Please design the lid that closes a robotic mower's electronics tub against hose water. Datum: lawn under the drive axle's middle, x right, y forward, z up.

The tub's rim is at z 140. Just outside the line (±94, 96), (±94, -215), (±40, -270), its corners rounded by 18, 30 and 25 mm in that order, a 3.6 mm groove holds foam, 3.2 wide, top at z 139.5; squeeze it 1.4 mm, against 0.3 N/mm over 1,035 mm. From below come 3.9 mm screws: ten into the handle trim, at (±103, 48), (±103, -40), (±103, -120), (±103, -182) and (±58, 105), four into your part, at (±73.5, -249) and (±28, -278). The trim's bosses begin at z 166, 166, 163, 163 and 147, in the order given; under those at 163 lies the body's 3 mm ledge. Two more 3.9 mm screws pass through your rim into the body, at (±107, 107).

Two 6 mm guide pins at (±65, -124), tops at z 176, must be caught blind. The cutting deck slides on them and may rise until it meets your part at z 165.2. The rim has 5 mm locating holes at (±103, -80). A 12 mm height shaft passes at (0, -167), above its cam's 18 mm shoulder at z 163. The stop paddle's 5 mm pins lie at y 24, z 175, outside x ±35; it takes 150 N. Its Hall switch's board hangs under your roof on 2.2 mm screws at (±15, 80).

Eight 2.9 mm screws with O-rings hold the top panel from below, through your roof, at (±70, -170), (±73, -104), (±73, -46) and (±66, 8). The panel presses a gasket, 5 mm wide and 5 thick, onto your roof along the edge of a 130 x 72 mm console centred on (0, -75); the leads of display and rain sensor pass through the roof inside it. Beside the roof, walls up to z 184 must close the wheel houses. 40,000 a year.

At 40,000 a year, with this many posts and sockets, it is one ABS moulding with 3 mm walls.

A 2.2 mm tongue under the rim reaches to z 138.1 and squeezes the foam by the 1.4 mm asked. The foam pushes with 0.3 × 1,035 = 310 N, or 22 N a screw, so plain lugs that flare into the rim are enough. Ten screws pass through hollow posts; the four at the tail bite into blind bosses.

The guide pins enter blind, so their sockets open as funnels, 10 mm wide at the mouth. The pins reach the sockets while the lid is still 10.8 mm up. I therefore hang two 5 mm dowels 18 mm below the rim, which find the tub first.

The paddle's pins lie in open cradles, and two blocks under its rear edge stop it, so the 150 N goes into the ribbed roof instead of the spring. The shaft gets a bearing with room for an O-ring, open from below.

The part in FreeCAD (millimetres):

```python
"""Chassis lid."""

import math
import FreeCAD as App
import Part
from FreeCAD import Vector

WALL = 3
DRAFT = 1
LEDGE_Z = 163
PADDLE_HALF = 35
PADDLE_Y = (-28, 32)
PIVOT_Y = 24
PIVOT_Z = 175
PADDLE_SWING = 5
PADDLE_SPRING_AT = (-10, -8)
PADDLE_STOP_X = 12
STOP_MAGNET_AT = (0, 80)
STOP_SHELF_Z = 159
SENSOR_POCKET = (8, 0.7)  # in the wall behind a Hall switch
SENSOR_ROOM = 1.4
KNOB_Y = -167
STEPS = 5
STEP_RISE = 7.5
LIFT = STEP_RISE * (STEPS - 1) / 2
BUSH_FLANGE = 1.2
TUB = [(94, 96, 18), (94, -215, 30), (40, -270, 25)]
JOINT_Z = 140
LID_Z = 170
GROOVE, GROOVE_Z, LIP = 3.6, 135.5, 5.6
SEAL_HIGH = 4
SEAL_SQUEEZE = 1.4
LUG = [(4.7, -3, 3.5), (4.7, 3, 3.5), (-5, 9, 0), (-5, -9, 0)]  # round a screw, flaring into the rim
LID_SIDE = [(-290, 155, 0), (-204, 158, 8), (-186, LID_Z, 8), (38, LID_Z, 8), (62, STOP_SHELF_Z, 8), (105, STOP_SHELF_Z, 0)]
TRIM_SCREWS = {(103, 48): 166, (103, -40): 166, (103, -120): LEDGE_Z, (103, -182): LEDGE_Z, (58, 105): 147}  # from the chassis into the trim: where its boss begins
LID_SCREWS, LID_BOSS_Z, BODY_SCREW = [(73.5, -249), (28, -278)], 151.5, (107, 107)
DOWEL_AT, DOWEL_D, DOWEL_LONG = (103, -80), 5, 18  # they find the chassis before the guide pins reach the lid
PANEL_SCREWS = [(70, -170), (73, -104), (73, -46), (66, 8)]
CONSOLE = (0, -75, 130, 72)
CONSOLE_Z = 174
CHANNEL = (1.4, 2.6)
SCREW_GLAND = (5.4, 0.8)
PILOT = {2.2: 1.8, 2.9: 2.4, 3.9: 3.2}  # core holes for thread-forming screws
SPINDLE_Y = -108
CUT_Z = 35
CUP_TOP = 111
GUIDE_X = 65
GUIDE_BACK = 16
GUIDE_Z = 76
GUIDE_LONG = 100
GUIDES = [(x, SPINDLE_Y - GUIDE_BACK) for x in (GUIDE_X, -GUIDE_X)]  # midway between the deck's weight and the cam
FLOAT = 3  # what the deck can still rise at the highest step
CAM_NECK = 12
CAM_SHOULDER_Z = 163
CAM_SHOULDER_R = 9
CAM_FLOAT = 0.3
CAM_GLAND = (15.3, 2.7)
POCKET = (0, 30, 37, 77)
GASKETS = {"console": (*CONSOLE[2:], 8, 1, 5, 5), "hatch": (*POCKET[2:], 4, 5.5, 4, 1.5)}  # the sealed outline and its radius; reach beyond it, width, thickness
DISPLAY_AT = (0, -76, 173.4)
HALL_HOLES = [(15, 0), (-15, 0)]
STOP_BOARD_Z = STOP_SHELF_Z - WALL - SENSOR_ROOM
DISPLAY_PLUG = (0, 24)
RAIN_PLUG = (-42, 4)


def both(half):
    """A whole outline from its right half; points on the centre line stand once."""
    return [*half, *[(-p[0], *p[1:]) for p in half[::-1] if p[0]]]


def paired(points):
    """Places on the right and on the left."""
    return [(side * p[0], *p[1:]) for p in points for side in (1, -1)]


def outward(points):
    """For each corner of an anticlockwise outline, the way that moves its sides out by 1."""
    flat, n = [Vector(p[0], p[1], 0) for p in points], len(points)
    sides = [(flat[(i + 1) % n] - flat[i]).normalize().cross(Vector(0, 0, 1)) for i in range(n)]
    return [(a + b) * (1 / (1 + a.dot(b))) for a, b in zip([sides[-1], *sides], sides)]


def outline(corners, z=0.0, grow=0.0):
    """A closed wire through corners (x, y, radius) at height z, moved out by grow."""
    if sum(a[0] * b[1] - a[1] * b[0] for a, b in zip(corners, [*corners[1:], corners[0]])) < 0:
        corners = corners[::-1]
    spots, n, runs = [Vector(c[0], c[1], z) + way * grow for c, way in zip(corners, outward(corners))], len(corners), []
    for i, (c, p) in enumerate(zip(corners, spots)):
        a, b = (spots[i - 1] - p).normalize(), (spots[(i + 1) % n] - p).normalize()
        if len(c) < 3 or not c[2]:
            runs.append([p])
            continue
        r, half = max(c[2] + (grow if a.cross(b).z < 0 else -grow), 0.3), math.acos(a.dot(b)) / 2
        runs.append([p + a * (r / math.tan(half)), p + (a + b).normalize() * (r / math.sin(half) - r), p + b * (r / math.tan(half))])
    edges = []
    for run, after in zip(runs, [*runs[1:], runs[0]]):
        if len(run) == 3:
            edges.append(Part.Arc(*run).toShape())
        if (run[-1] - after[0]).Length > 1e-5:
            edges.append(Part.LineSegment(run[-1], after[0]).toShape())
    return Part.Wire(edges)


def tiers(corners, levels, at=App.Placement()):
    """A solid of one outline, through levels (z, grow)."""
    return Part.makeLoft([outline(corners, z, grow) for z, grow in levels], True, True).transformed(at.toMatrix())


def lean(height, draft=DRAFT):
    return abs(height) * math.tan(math.radians(draft))


def block(corners, z0, z1, draft=DRAFT, grow=0.0, at=App.Placement()):
    """The outline at z0, drawn to z1 with draft; a negative draft widens it."""
    return tiers(corners, [(z0, grow), (z1, grow - lean(z1 - z0, draft))], at)


def oblong(x, y, wide, long, radius=0):
    return [(x + a * wide / 2, y + b * long / 2, radius) for a, b in ((1, -1), (1, 1), (-1, 1), (-1, -1))]


def peg(x, y, d, z0, z1, draft=DRAFT):
    """A round boss or core pin of diameter d at z0, drawn to z1 with draft."""
    return Part.makeCone(d / 2, d / 2 - lean(z1 - z0, draft), abs(z1 - z0), Vector(x, y, z0), Vector(0, 0, math.copysign(1, z1 - z0)))


def pilot(x, y, screw, z0, z1):
    """The cored hole for a thread-forming screw that enters at z0, with its lead-in."""
    r, way = PILOT[screw] / 2, math.copysign(1, z1 - z0)
    profile = [(0, z0 - way), (r + 0.5, z0 - way), (r + 0.45, z0), (r + 0.05, z0 + way * 0.6), (r + 0.05 - lean(z1 - z0, 0.5), z1), (0, z1)]
    return spun(profile).translated(Vector(x, y, 0))


def frame(corners, z0, z1, wide, draft=DRAFT, grow=0.0):
    """A rib of that width at z0 inside the outline, thinner toward z1."""
    return block(corners, z0, z1, draft, grow).cut(block(corners, z0, z1, -draft, grow - wide))


def turned(corners, angle):
    c, s = math.cos(math.radians(angle)), math.sin(math.radians(angle))
    return [(p[0] * c - p[1] * s, p[0] * s + p[1] * c, *p[2:]) for p in corners]


def spun(profile):
    """A solid of revolution about Z from corners (r, z, radius)."""
    wire = outline(profile).rotated(Vector(0, 0, 0), Vector(1, 0, 0), 90)
    return Part.Face(wire).revolve(Vector(0, 0, 0), Vector(0, 0, 1), 360)


SIDE = App.Placement(Vector(0, 0, 0), App.Rotation(Vector(1, 1, 1), 120))  # its x is Y, its y is Z, and it faces +X


def ears():
    return paired([*TRIM_SCREWS, *LID_SCREWS])


def at_rim(corners, x, y):
    """Corners placed at (x, y), with their +X square to the nearest side of the tub and away from it."""
    rim = [Vector(c[0], c[1], 0) for c in both(TUB)]
    a, b = max(zip(rim, [*rim[1:], rim[0]]), key=lambda side: (side[1] - side[0]).normalize().cross(Vector(x, y, 0) - side[0]).z)
    return [(x + c[0], y + c[1], *c[2:]) for c in turned(corners, math.degrees(math.atan2(b.y - a.y, b.x - a.x)) + 90)]


def on_board(at, holes):
    return [(at[0] + x, at[1] + y) for x, y in holes]


def lid_solid(inset=0.0):
    side = [*LID_SIDE, (105, 120, 0), (-290, 120, 0)]
    return block(both(TUB), JOINT_Z, LID_Z + 1, 3, -inset).common(block(side, -110, 110, 0, -inset, SIDE))


def stop_board_holes():
    return on_board(STOP_MAGNET_AT, HALL_HOLES)


flange, roof, guide_foot = JOINT_Z + WALL, LID_Z - WALL, CUT_Z + LIFT + FLOAT + CUP_TOP + BUSH_FLANGE
guide_end = GUIDE_Z + GUIDE_LONG + 1
posts = paired([(*p, z - WALL * (z == LEDGE_Z)) for p, z in TRIM_SCREWS.items()])
bosses = paired([(*p, LID_BOSS_Z) for p in LID_SCREWS])
arm = [(80, 93), (BODY_SCREW[0] - 1, BODY_SCREW[1] + 8, 4), (BODY_SCREW[0] + 7, BODY_SCREW[1] - 1, 4), (92, 78)]

lid = lid_solid()
lid = lid.fuse(block(both(TUB), JOINT_Z, flange, 2, LIP))
for side in (1, -1):
    lid = lid.fuse(block([(side * c[0], *c[1:]) for c in arm], JOINT_Z, flange, 2))
    lid = lid.fuse(block(oblong(side * 100, 4, 12, 88), JOINT_Z, flange, 2))
    lid = lid.fuse(block(oblong(side * 103, 4, 2.8, 75), flange - 1, 184, 0.6))  # closes the wheel house
    lid = lid.fuse(block(oblong(side * 97.8, 66, 2.8, 30), flange - 1, 172, 0.6))
    lid = lid.fuse([block(oblong(side * 104.5, y, 2.6, 2.4), flange - 1, 182, 0.6) for y in (-20, 4, 28)])
lid = lid.fuse([block(at_rim(LUG, x, y), JOINT_Z, flange, 2) for x, y in ears() + paired([DOWEL_AT])])
lid = lid.fuse([peg(x, y, 9, JOINT_Z, z, 0.6) for x, y, z in posts])
lid = lid.fuse([spun([(0, JOINT_Z), (4.15, JOINT_Z), (4, z - 1.2), (2.8, z), (0, z)]).translated(Vector(x, y, 0)) for x, y, z in bosses])
lid = lid.fuse([block(at_rim(oblong(-7, 0, 8.5, 2.6), x, y), flange - 1, min(z, STOP_SHELF_Z - 1.5) - 1.5, 0.6) for x, y, z in posts + bosses])  # webs to the wall
r = DOWEL_D / 2
dowel = spun([(0, 0), (r, 0), (r - 0.1, -7), (r - 1.5, -DOWEL_LONG), (0, -DOWEL_LONG)])
lid = lid.fuse([dowel.translated(Vector(x, y, JOINT_Z)) for x, y in paired([DOWEL_AT])])
lid = lid.cut(lid_solid(WALL))
lid = lid.fuse(frame(both(TUB), JOINT_Z, GROOVE_Z + SEAL_HIGH - SEAL_SQUEEZE, 2.2, 3, GROOVE / 2 + 1.1))  # tongue on the seal
lid = lid.cut([peg(x, y, 4.6, JOINT_Z, z, 0.5) for x, y, z in posts] + [peg(x, y, 4.4, JOINT_Z, flange) for x, y in paired([BODY_SCREW])])
lid = lid.cut([pilot(x, y, 3.9, JOINT_Z, z - 1.7) for x, y, z in bosses])
lid = lid.fuse([block(oblong(0, y, 182, 2.4), roof + 1, roof - 6) for y in (2, KNOB_Y + 15)] + [block(oblong(PADDLE_SPRING_AT[0], -4, 2.4, 72), roof + 1, roof - 6)])  # ribs

# channel for the console's gasket, and the ways for the display's leads
reach, band = GASKETS["console"][3:5]
lid = lid.fuse([frame(oblong(*CONSOLE, 8), LID_Z - 1, LID_Z + CHANNEL[1], CHANNEL[0], grow=grow) for grow in (reach + 0.2 + CHANNEL[0], reach - band - 0.2)])
lid = lid.fuse(block(oblong(0, CONSOLE[1] + CONSOLE[3] / 2 - 1, 182, 2.4), roof + 1, roof - 7))  # two ribs bear the gasket's push
lid = lid.fuse(block(oblong(0, CONSOLE[1] - CONSOLE[3] / 2 - 3, 160, 2.4), LID_Z - 1, LID_Z + 9))
lid = lid.cut(block(oblong(DISPLAY_AT[0] + DISPLAY_PLUG[0], DISPLAY_AT[1] + DISPLAY_PLUG[1], 28, 14, 3), LID_Z, roof))
lid = lid.cut(block(oblong(DISPLAY_AT[0] + RAIN_PLUG[0] - 4, DISPLAY_AT[1] + RAIN_PLUG[1], 22, 16, 3), LID_Z, roof))
lid = lid.cut([peg(x, y, 3.3, roof, LID_Z) for x, y in paired(PANEL_SCREWS)])
lid = lid.cut([peg(x, y, SCREW_GLAND[0], LID_Z, LID_Z - SCREW_GLAND[1]) for x, y in paired(PANEL_SCREWS)])

# funnelled sockets of the guides, and the cam's bearing, with the gland of its O-ring open below
lid = lid.fuse([peg(x, y, *size) for x, y in GUIDES for size in ((14, roof + 1, guide_foot), (11, LID_Z - 1, guide_end + 2.5))])
socket = spun([(0, guide_foot), (5, guide_foot), (3.15, guide_foot + 3), (3.05, guide_end), (0, guide_end)])
lid = lid.cut([socket.translated(Vector(x, y, 0)) for x, y in GUIDES])
mouth_z, r, neck = CAM_SHOULDER_Z + CAM_FLOAT, CAM_GLAND[0] / 2, CAM_NECK / 2
lid = lid.fuse([peg(0, KNOB_Y, 2 * CAM_SHOULDER_R + 2.5, mouth_z, roof + 1, -DRAFT), peg(0, KNOB_Y, 17.5, LID_Z - 1, CONSOLE_Z + 1)])
gland = [(r + 0.35, mouth_z), (r, mouth_z + 0.5), (r - 0.03, mouth_z + CAM_GLAND[1]), (neck + 0.25, mouth_z + CAM_GLAND[1])]
lid = lid.cut(spun([(0, mouth_z), *gland, (neck + 0.15, CONSOLE_Z + 1), (0, CONSOLE_Z + 1)]).translated(Vector(0, KNOB_Y, 0)))

# cradles, spring peg and stops of the paddle; posts of its sensor
for side in (1, -1):
    lid = lid.fuse(block(oblong(side * (PADDLE_HALF + 3), PIVOT_Y, 4, 11), LID_Z - 1, PIVOT_Z + 2.5))
    notch = [(PIVOT_Y - 2.9, PIVOT_Z + 3), (PIVOT_Y - 2.6, PIVOT_Z - 2.6, 2.5), (PIVOT_Y + 2.6, PIVOT_Z - 2.6, 2.5), (PIVOT_Y + 2.9, PIVOT_Z + 3)]
    lid = lid.cut(block(notch, side * PADDLE_HALF, side * (PADDLE_HALF + 6), 0, at=SIDE))
    lid = lid.fuse(block(oblong(side * PADDLE_STOP_X, PADDLE_Y[0] + 1.5, 6, 4), LID_Z - 1, PIVOT_Z - (PIVOT_Y - PADDLE_Y[0] - 0.4) * math.sin(math.radians(PADDLE_SWING))))
lid = lid.fuse(peg(*PADDLE_SPRING_AT, 7, LID_Z - 1, LID_Z + 6, 4))
lid = lid.cut(peg(*PADDLE_SPRING_AT, 3.5, LID_Z + 6, LID_Z))
lid = lid.fuse([peg(x, y, 5.5, *ends) for x, y in stop_board_holes() for ends in ((STOP_SHELF_Z - 2, STOP_BOARD_Z), (STOP_SHELF_Z - 1, STOP_SHELF_Z + 2.8))])
lid = lid.cut([pilot(x, y, 2.2, STOP_BOARD_Z, STOP_BOARD_Z + 5.6) for x, y in stop_board_holes()])
lid = lid.cut(peg(*STOP_MAGNET_AT, SENSOR_POCKET[0], STOP_SHELF_Z - WALL, STOP_SHELF_Z - WALL + SENSOR_POCKET[1], 10))

result = lid.removeSplitter()
Part.show(result)
```
